A drone's battery pack is lowered into a bay between two side walls. At each wall, one piece must guide and hold the pack's end.

Origin on the wall, midway along the pack's end; y toward the pack.
- The pack is a plain box, 123 mm wide, with its end face at y = 35. It is 13.8 kg and reaches well above and below. It should have about 1 mm of play.
- The beam behind the wall has M5 threads at x = ±13, at one height.
- Sheet flanges begin 39 mm below those threads; stay above them.
- At one end of the bay the frame stands close beside the piece, on its left or its right: a corner block from 54 mm off the pack's middle, out to y = 18.5, and beyond that a crossbeam from 69 mm. Clear both.
- A webbing strap, 25 x 1.5 mm, runs over the pack and must be anchored here, at its middle.
- Sideways, the pack can push on one corner with its own weight, 135 N.
- The crew drops packs in quickly, with gloves, in rain. The piece must catch a pack that comes down slightly off.

Yearly number: 1,600.

One shape has to fill the 35 mm between wall and pack, take two corners, hold a strap and lead the pack in. That suits moulding, and the volume pays for the tool. Glass-filled PA6 is stiff and stands rain and knocks.

The guide is an open-topped tub with 3.2 mm walls. It is 42 mm wide at the bay's wall and flares to the pack's corners, where two wings reach 11 mm along its sides. The flare passes the corner block by 1.2 mm, and the wing passes the crossbeam by 3.3 mm. A push of 135 N at a wing's tip bends its root by 1.6 N m. That is close to 60 MPa, which a drop test must prove. A sharp corner at the wing's inner root would at least double the stress there, to about what damp glass-filled PA6 bears. So the root has a 1 mm radius, which keeps the peak to about 1.4 times, or 85 MPa. The radius is centred on the pack's corner, so the pack keeps its play. Inside faces leave the pack 1 mm a side.

The top slopes down toward the pack, and the upper edges open by 10 degrees, so a pack that comes down askew slides in. Sideways this catches a pack up to 2 mm off; one further off lands on a wing and must be shifted by hand.

In the middle, the strap passes round a bar 11 mm deep and 9 mm high, set back so that the webbing clears the pack. The screws pass through 8 mm holes with steel sleeves, so they clamp metal and stay tight.

CAD program (FreeCAD, mm):

```python
"""Pack guide. Takes two corners of a plain pack; the strap that holds the pack down goes round its bar"""

import math
import FreeCAD as App
import Part
from FreeCAD import Vector

SIDES = (1, -1)
DRAFT = 1
DEEP_DRAFT = 0.6
FRAME_X = 200
SIDE_BEAM_W = 30
LIMITER = (8, 5, 12, 1)
BAY_T = 1.5
BAY_X = FRAME_X - SIDE_BEAM_W
PACK = (267, 123, 313)
GUIDE_W = 42
GUIDE_H = 38
GUIDE_WALL = 3.2
GUIDE_SCREW = 13
GUIDE_DROP = 16
GUIDE_SEAT, GUIDE_HORN, GUIDE_LOW, GUIDE_BAR = 46, 12, 22, (3, 11, 9)  # the strap's bar: set back, wide and high
PACK_PLAY, PACK_STRAP = 1, (25, 1.5)


def sin(degrees):
    return math.sin(math.radians(degrees))


def cos(degrees):
    return math.cos(math.radians(degrees))


def panel(x0, x1, y0, y1, z, height, taper):
    """A rectangular block that narrows upwards by the taper."""
    plan = [(x0, y0), (x1, y0), (x1, y1), (x0, y1)]
    return faceted(flanks(plan, z, taper) + [facet((0, 0, z), 0, -90), facet((0, 0, z + height), 0, 90)])


def faceted(planes, wall=0):
    """What lies behind all planes, and a wall's thickness further in."""
    body = Part.makeBox(2000, 2000, 2000, Vector(-1000, -1000, -1000))
    for at, normal in planes:
        beyond = Part.makeBox(4000, 4000, 4000, Vector(-2000, -2000, 0))
        place = App.Placement(at - normal * wall, App.Rotation(Vector(0, 0, 1), normal))
        body = body.cut(beyond.transformed(place.toMatrix()))
    return body


def facet(at, bearing, slope=0):
    """A plane through a point that faces the bearing (from +x), and looks up by the slope."""
    return Vector(*at), Vector(cos(bearing) * cos(slope), sin(bearing) * cos(slope), sin(slope))


def flank(a, b, z, slope):
    """The facet over the edge from a to b of a plan that runs anticlockwise."""
    return facet((*a, z), math.degrees(math.atan2(b[1] - a[1], b[0] - a[0])) - 90, slope)


GUIDE_D = BAY_X - BAY_T - PACK[0] / 2 - PACK_PLAY
GUIDE_HOLES = [(s * GUIDE_SCREW, GUIDE_DROP) for s in SIDES]


def guide_body(wall=0):
    """A tub that flares from the bay's side, at y = 0, to the pack's corners; its top slopes to lead the pack in."""
    side, reach, seam = PACK[1] / 2 + PACK_PLAY + GUIDE_WALL, GUIDE_D + GUIDE_HORN, GUIDE_D - 7
    plan = both_sides([(GUIDE_W / 2, 0), (side, seam), (side, reach)])
    planes = flanks(plan, 0, -DEEP_DRAFT if wall else DEEP_DRAFT)[:-1] + [facet((0, 0, 0), -90, -DRAFT if wall else 0), facet((0, 0, 0), 0, -90)]
    top = [facet((0, 0, GUIDE_H), 0, 90), facet((0, GUIDE_D, GUIDE_LOW), 90, 60)]
    return faceted(planes + [facet((0, 0, 2 * GUIDE_H), 0, 90)], wall) if wall else faceted(planes + top)


def guide_room(wall=0):
    """What the guide leaves free for the pack's end, and between its seats for the strap."""
    rooms = [(PACK[1] / 2 + PACK_PLAY, GUIDE_D), (GUIDE_SEAT, GUIDE_D - GUIDE_BAR[0])]
    return [faceted(flanks(both_sides([(x, y), (x, 2 * GUIDE_D)]), 0, DEEP_DRAFT if wall else -DEEP_DRAFT), -wall) for x, y in rooms]


def both_sides(half_plan):
    return [*half_plan, *[(-x, *rest) for x, *rest in half_plan[::-1]]]


def flanks(plan, z, slope):
    return [flank(a, b, z, slope) for a, b in zip(plan, plan[1:] + plan[:1])]


def lead_in(z, grow):
    """The pack's outline at a height, grown all round but at the far end, with round corners towards the guide."""
    x, y, r, end = reach + grow, GUIDE_D - grow, PACK_PLAY + grow, 2 * GUIDE_D
    m = r * (1 - cos(45))
    return Part.Wire([
        Part.LineSegment(Vector(-x, end, z), Vector(-x, y + r, z)).toShape(),
        Part.Arc(Vector(-x, y + r, z), Vector(-x + m, y + m, z), Vector(-x + r, y, z)).toShape(),
        Part.LineSegment(Vector(-x + r, y, z), Vector(x - r, y, z)).toShape(),
        Part.Arc(Vector(x - r, y, z), Vector(x - m, y + m, z), Vector(x, y + r, z)).toShape(),
        Part.LineSegment(Vector(x, y + r, z), Vector(x, end, z)).toShape(),
        Part.LineSegment(Vector(x, end, z), Vector(-x, end, z)).toShape(),
    ])


(back, width, height), half, wall = GUIDE_BAR, PACK_STRAP[0] / 2 + 1, GUIDE_WALL
rear, reach = GUIDE_D - back - width, PACK[1] / 2 + PACK_PLAY

hollow = guide_body(wall).cut(guide_room(wall))
hollow = hollow.cut(panel(-half - 4, half + 4, rear, rear + wall, 0, height, DRAFT)).removeSplitter()

guide = guide_body().cut(guide_room()).removeSplitter()
# The wings' inner roots are rounded about the pack's corners, which spares them a notch and keeps the play
corners = [Part.Vertex(s * reach, GUIDE_D, GUIDE_LOW / 2) for s in SIDES]
roots = [min(guide.Edges, key=lambda e: e.distToShape(corner)[0]) for corner in corners]
guide = guide.makeFillet(PACK_PLAY, roots)
guide = guide.cut(hollow)
low = GUIDE_LOW - 8
guide = guide.cut(Part.makeLoft([lead_in(low, 0), lead_in(low + GUIDE_H, GUIDE_H * math.tan(math.radians(10)))], True, True))
guide = guide.cut(panel(-GUIDE_W / 2, GUIDE_W / 2, rear, GUIDE_D, height, GUIDE_H, -DRAFT))
guide = guide.cut(panel(-half, half, rear - 4, rear, 0, wall + 1, -DRAFT))
for x, z in GUIDE_HOLES:
    guide = guide.cut(Part.makeCylinder(LIMITER[0] / 2, wall, Vector(x, 0, z), Vector(0, 1, 0)))

result = guide.removeSplitter()
Part.show(result)
```
